On the side of a hollow steel beam, 3,260 mm long, we need a machined seat for two bars that carry a gear rack. The bars meet at the beam's middle, x = 0, with a 2 mm gap, and each is 1,639 long and 40 x 40 mm in section. Their backs must stand 21 mm off the beam's face. Depths below are from the bars' top.

Each bar has 15 M10 screws, 15 mm down, at x = 57.5 from the middle and then every 100. They reach 11 mm past the bar's back. Two 10 mm dowels per bar, at x = 207.5 and 1,407.5 on the same line, are fitted on assembly.

The pinion runs no farther than x = ±1,200. It pushes along the beam with 7 kN, 9.2 kN in a crash, toward the beam with 2.7 kN, and up or down with 2.5 kN. Foot gussets begin 70 mm down. The seat has to be cut on the welded bed by a spindle that works from above. One per bed, 120 a year.

Two bars in line need one common face and one common height, so the seat is a single length of S235 flat, 50 x 25 mm, welded to the beam. After stress relief its front is milled from 25 to 21 mm over the upper 40 mm. What remains below is a ledge 10 mm high that stands out 4 mm. The bars lie on it at one height while they are slid together at the joint.

Standing 21 mm off the beam, the face can be reached by a long cutter from above, without turning the bed over.

The seat is 2,960 mm long. The bars overhang it by 160 mm at each end, past their last screws and well beyond the pinion's run.

Thirty M10 threads are 13.5 mm deep and blind, so they don't open into the weld gap. They run level into the front, so the spindle drills and taps them through an angle head. At 25 kN a screw and a friction of 0.1, one bar's 15 screws hold 37.5 kN against 9.2. The four dowel holes go 15 mm deep. The program shows them finished, but they aren't cut with the seat: they are drilled and reamed through the bars on assembly, once these are set at the joint and screwed tight.

The part in FreeCAD (millimetres):

```python
"""Rack seat."""

import math
import FreeCAD as App
import Part
from FreeCAD import Vector

FAR = Vector(0, 1, 0)
BOTH = (-1, 1)
PITCH = {4: 0.7, 5: 0.8, 6: 1, 8: 1.25, 10: 1.5, 12: 1.75, 16: 2, 20: 2.5, 24: 3}
TAP_DRILL = {4: 3.3, 5: 4.2, 6: 5, 8: 6.8, 10: 8.5, 12: 10.2, 16: 14, 20: 17.5, 24: 21}
RACK_SEAT_L, RACK_SEAT_H, RACK_SEAT_STOCK, RACK_SEAT_T = 2960, 50, 25, 21  # it stands out far enough to be milled from above
BAR_H = 40
BAR_FLANGE = 30
BAR_SCREW_XS, BAR_PIN_XS = [57.5 + 100 * k for k in range(15)], [207.5, 1407.5]
# a pattern: size, depth, direction, mouths
RACK_SEAT_TAPS = (10, 13.5, FAR, [Vector(s * x, -RACK_SEAT_T, -BAR_FLANGE / 2) for s in BOTH for x in BAR_SCREW_XS[::s]])
RACK_SEAT_PINS = (10, 15, FAR, [Vector(s * x, -RACK_SEAT_T, -BAR_FLANGE / 2) for s in BOTH for x in BAR_PIN_XS[::s]])


def drilled(shape, d, depth, way, at, blind=True):
    """Cuts a pattern of plain holes; blind ones end in the drill's point."""
    r = d / 2
    shape = shape.cut([Part.makeCylinder(r, depth, point, way) for point in at])
    if blind:
        tip = r * math.tan(math.radians(31))
        shape = shape.cut([Part.makeCone(r, 0, tip, point + way * depth, way) for point in at])
    return shape


def tapped(shape, d, depth, way, at, blind=True):
    """Cuts a pattern of threads; blind ones are drilled two pitches deeper."""
    shape = drilled(shape, d, depth, way, at, blind=False)
    if blind:
        shape = drilled(shape, TAP_DRILL[d], depth + 2 * PITCH[d], way, at)
    return shape


def slab(xs, ys, zs):
    """A block between two values on each axis."""
    size = [abs(b - a) for a, b in (xs, ys, zs)]
    return Part.makeBox(*size, Vector(min(xs), min(ys), min(zs)))


def span(size, middle=0):
    return middle - size / 2, middle + size / 2


seat = slab(span(RACK_SEAT_L), (-RACK_SEAT_STOCK, 0), (-RACK_SEAT_H, 0))
seat = seat.cut(slab(span(RACK_SEAT_L), (-RACK_SEAT_STOCK, -RACK_SEAT_T), (-BAR_H, 0)))
seat = tapped(seat, *RACK_SEAT_TAPS)
seat = drilled(seat, *RACK_SEAT_PINS)

result = seat
Part.show(result)
```
